Two spray nozzles hang under a drone's motors, each on a stem. Heights count down from the underside of the motor's cover.

- The cover is filled nylon, 3 mm thick there, with a 4.5 mm hole that can be reached from inside.
- The nozzle is a bought piece with an M4 stud 7 mm long. Its seat should be at least 35 mm down, so that its hose comes in below the motor's housing.
- The nozzle reaches 37 mm below its seat. It gets knocked in transport: allow 50 N sideways at its tip.
- Wetted by crop chemicals every day.
- 240 a year.

A plain turned stem does all of this, 41 mm long, in anodised 6061 aluminium. Both ends have an M4 thread 9 mm deep: the lower one takes the nozzle's whole stud, the upper one a screw through the cover.

Crop chemicals pit bare aluminium, soonest round a stainless screw. So the finished stem is anodised, 15 µm thick and sealed, threads included. About half of the coat grows outward, which narrows a thread's pitch diameter by 4 × 7.5 = 30 µm. Both threads are therefore tapped to 6G, 22 µm wider than the usual 6H: with the 22 µm that a 6g screw is undersize, 14 µm of play is left at the tightest.

The knock sizes the shank. The weakest place is 7 mm down, where the full 8 mm diameter begins and the thread still hollows it: 50 × 71 / 47 = 75 MPa, well under the yield of 276.

The nylon cover is softer than the stem, so the top spreads into a flange 16 mm across and 3 mm thick. A cone 4 mm long leads from the flange into the shank, with no sharp step where the bending is greatest. The shank is turned first; the stem is then held by it to face the flange.

The model, in CadQuery:

```python
"""Nozzle stem."""

import cadquery as cq

CORE = {3: 2.5, 4: 3.3, 5: 4.2, 6: 5}
STEM_L = 41
STEM_D = 8
STEM_FLANGE = (16, 3)
STEM_THREAD = 9  # tapped to 6G, which leaves room for the anodising
STEM_DRILL = 12


def turned(profile):
    """A solid about z from (radius, height) points."""
    return cq.Workplane("XZ").polyline(profile).close().revolve(360, (0, 0, 0), (0, 1, 0))


def tapped(size, thread, drill):
    """A blind tapped hole down from z = 0, with the drill's point."""
    core = CORE[size] / 2
    return turned([(0, 0), (0, -drill - 0.6 * core), (core, -drill), (core, -thread), (size / 2, -thread), (size / 2, 0)])


STEM_PROFILE = [
    (0, 0),
    (0, -STEM_L),
    (STEM_D / 2 - 0.5, -STEM_L),
    (STEM_D / 2, 0.5 - STEM_L),
    (STEM_D / 2, -STEM_FLANGE[1] - 4),
    (STEM_FLANGE[0] / 2, -STEM_FLANGE[1]),
    (STEM_FLANGE[0] / 2, 0),
]

body, hole = turned(STEM_PROFILE), tapped(4, STEM_THREAD, STEM_DRILL)
stem = body.cut(hole).cut(hole.rotate((0, 0, 0), (1, 0, 0), 180).translate((0, 0, -STEM_L)))

result = stem
```
